Design the guide that carries one side of a sliding way-cover box on a lathe's profile rail and stops sideways drift; we need 720 a year. From the middle of the rail's 28 mm top, the box's 4 mm wall, square to the rail, ends 8 mm up in a leg 60 mm wide, with two M4 tapped holes 22 mm up and 14 mm to either side; the guide sits on the wall's rear face, adjustable by 0.75 mm in any direction, with 20.5 mm of depth before the next wall at full bumper squeeze. The two rails, 220 mm apart, are tilted 30 degrees sideways, so 100 N of chips at the low edge of a 4.3 kg box put about 200 N on its top and 71 N on its side, at 30 m/min, on oil and splashed coolant, without scoring the rail.

The guide has to slide on an oiled rail without scoring it, so I make it of acetal, which is much softer than the rail and takes up little water. It is a 50 x 40 mm block, sawn 18 mm long from bar, which leaves 2.5 mm before the next wall.

The notch is milled straight through, 29 mm wide and 6 mm deep, which gives 0.5 mm of play a side. Chamfers of 1.5 mm at its mouth lead it onto the rail. The top load spreads to 200 / (28 × 18) = 0.4 MPa. The side load bends a 10.5 mm cheek at no more than 71 × 4.5 / (18 × 10.5² / 6) = 1 MPa.

Two 5.5 mm holes round M4 screws give the 0.75 mm of adjustment. Their counterbores, 11 mm across and 7 mm deep, let a 9 mm washer shift too and sink the screw heads 2.2 mm below the face.

The model, in OpenSCAD:

```openscad
// Shoe. Its notch takes the head of a size 30 profile rail
// Origin: middle of the sole, 6 below the rail's top, on the wall's rear face. Y is up from the rail, Z to the rear

$fn = 96;

RAIL_W = 28;
RAIL_PLAY = 0.5;
SHOE_W = 50;
SHOE_H = 40;
SHOE_T = 18;
NOTCH = 6;
NOTCH_LEAD = 1.5;
SHOE_PITCH = 28;
SHOE_HOLE_Y = 28;
BORE_D = 11;
BORE_DEPTH = 7;
SET_HOLE = 5.5;  // on M4: the shoe is set by 0.75 either way

eps = 0.01;

module notch() {
    w = RAIL_W / 2 + RAIL_PLAY;
    lead = w + NOTCH_LEAD + eps;
    polygon([
        [-lead, -eps], [lead, -eps],
        [w, NOTCH_LEAD], [w, NOTCH],
        [-w, NOTCH], [-w, NOTCH_LEAD]
    ]);
}

module outline() {
    difference() {
        translate([-SHOE_W / 2, 0]) square([SHOE_W, SHOE_H]);
        notch();
    }
}

module counterbore_hole() {
    translate([0, 0, -eps]) cylinder(d = SET_HOLE, h = SHOE_T + 2 * eps);
    translate([0, 0, SHOE_T - BORE_DEPTH]) cylinder(d = BORE_D, h = BORE_DEPTH + eps);
}

module shoe() {
    difference() {
        linear_extrude(SHOE_T) outline();
        for (x = [-SHOE_PITCH / 2, SHOE_PITCH / 2])
            translate([x, SHOE_HOLE_Y, 0]) counterbore_hole();
    }
}

shoe();
```
